An M8 × 1.25 pressure screw needs a threaded piece that slides 25 mm along a steel channel but never turns in it. The channel is 15.6 mm wide inside, with 3.75 mm radii between its walls and a floor that has an 8.4 mm slot; a thin nut under the floor draws the piece down to lock it, and takes the work's push itself. At its lowest setting the screw's tip stands only 8.3 mm above the floor, where it must still have about one diameter of thread; chips and weld spatter fall from above, and 30,000 pieces are used each year.

Two flats, 15.2 mm apart, slide between the walls with 0.4 mm of play. The round body is 18 mm across, wider than the channel, so it cannot turn.

A square lower edge would ride up on the channel's radii. The underside is rounded to 3.5 mm instead, a little tighter than the 3.75 mm corners, so the piece settles down at the slot's edges.

The thread runs through the full 13.5 mm height, starting at the floor. With the screw at its lowest, 8.3 mm is still engaged, about one diameter without the screw's chamfered tip.

The domed form has no undercut. It is cold-formed from 23MnB4 and pierced, then trimmed to its flats and tapped. That saves turning and milling each piece from bar. Quenching and tempering afterwards strengthens the thread for repeated locking.

CAD program (OpenSCAD, mm):

```openscad
// Slide nut.

$fn = 96;

CHANNEL_GAP = 15.6;
ARM_FOLD_R = 3.75;
ARM_FLAT = CHANNEL_GAP - 2 * ARM_FOLD_R;
THREAD = 8;
NUT_D = 18;
NUT_FLATS = 15.2;
NUT_H = 13.5;
NUT_SEAT_R = 3.5;     // its rounded seat lies in the channel's radii
NUT_SEAT_ARC = 80;
NUT_DOME = 58;
NUT_WAIST = NUT_H - NUT_D / 2 * sin(NUT_DOME);

r = NUT_D / 2;
eps = 0.01;

function arc(centre, radius, start, sweep, steps = 24) = [
    for (i = [0 : steps])
        let (a = start + sweep * i / steps)
            centre + radius * [cos(a), sin(a)]
];

module nut_profile() {
    polygon(concat(
        arc([0, NUT_WAIST], r, 0, NUT_DOME),
        [[0, NUT_H], [0, 0]],
        arc([ARM_FLAT / 2, NUT_SEAT_R], NUT_SEAT_R, -90, NUT_SEAT_ARC),
        [[r, NUT_SEAT_R]]
    ));
}

module nut() {
    difference() {
        intersection() {
            rotate_extrude() nut_profile();
            cube([2 * NUT_D, NUT_FLATS, 4 * NUT_H], center = true);
        }
        translate([0, 0, -eps])
            cylinder(d = THREAD, h = NUT_H + 2 * eps);
    }
}

nut();
```
